An entrance canopy hangs out from a building's columns, and this part holds up the outer end of one of its arms. From the point where the arm's centre line meets the column's face, the upper fixing is a steel lug centred 1,720 mm up, which reaches 95 mm out and is 100 mm high. The lower fixing is the arm's side face, 1,790 mm out and 208 mm down; the arm is 120 mm high and slopes down outward at 6 degrees. Both faces lie in one upright plane. Snow and sheeting give a pull of 1.8 kN, and gusts from below can reverse it to a push of 0.5 kN. It stands in the rain; 80 are needed a year.

Pull alone would need almost nothing: a 16 mm bar sees 1,800 / 201 = 9 MPa. The push sets the size. At a length of 2,611 mm, a 16 mm round bar buckles at π² x 210,000 x 3,217 / 2,611² = 980 N, about twice the gust. A 12 mm bar would go at 310 N, and a wire rope can't push at all.

So it is S235 round bar, 16 mm, sawn square to 2,611 mm and painted after welding. Because lug and arm offer faces in one plane, the bar stays straight and lies against both, with no flattened ends, eyes or bolts. It starts 30 mm out from the column, which gives about 68 mm of lap on the lug. It ends 20 mm below the arm's centre line, after about 120 mm of lap on the arm's side.

The part in build123d (millimetres):

```python
"""Canopy tie, drawn level along X with its middle at the origin; in place it falls outward from the column at 47.6 degrees."""

import math
from build123d import *

GRID_X = 3200
COL_D = 300
COL_OUT = GRID_X + COL_D / 2
TIE_D = 16
CANOPY_Z = 3330
CANOPY_SLOPE = 6
CANOPY_TIE_Z = 5050
CANOPY_TIE_X = 1800
ACROSS = {"X": Plane.YZ, "Y": Plane.ZX, "Z": Plane.XY}
CUT = Mode.SUBTRACT
FROM_ZERO = (Align.CENTER, Align.CENTER, Align.MIN)


def sin(angle):
    return math.sin(math.radians(angle))


def cos(angle):
    return math.cos(math.radians(angle))


def boss(axis, d, span, *centres, mode=Mode.ADD):
    """Cylinders along an axis over a span; a centre gives the two other coordinates."""
    k = "XYZ".index(axis)
    with Locations(*[Pos(*c[:k], min(span), *c[k:]) * ACROSS[axis].location for c in centres or [(0, 0)]]):
        Cylinder(d / 2, abs(span[1] - span[0]), align=FROM_ZERO, mode=mode)


def holes(axis, d, span, *centres):
    boss(axis, d, span, *centres, mode=CUT)


def round_bar(axis, d, length, *drilled):
    with BuildPart() as p:
        with BuildSketch(ACROSS[axis]):
            Circle(d / 2)
        extrude(amount=length / 2, both=True)
        for words in drilled:
            holes(*words)
    return p.part


CANOPY_TIE = ((COL_OUT + 30, CANOPY_TIE_Z), (COL_OUT + CANOPY_TIE_X * cos(CANOPY_SLOPE), CANOPY_Z - CANOPY_TIE_X * sin(CANOPY_SLOPE) - 20))

result = round_bar('X', TIE_D, round(math.dist(*CANOPY_TIE)))
```
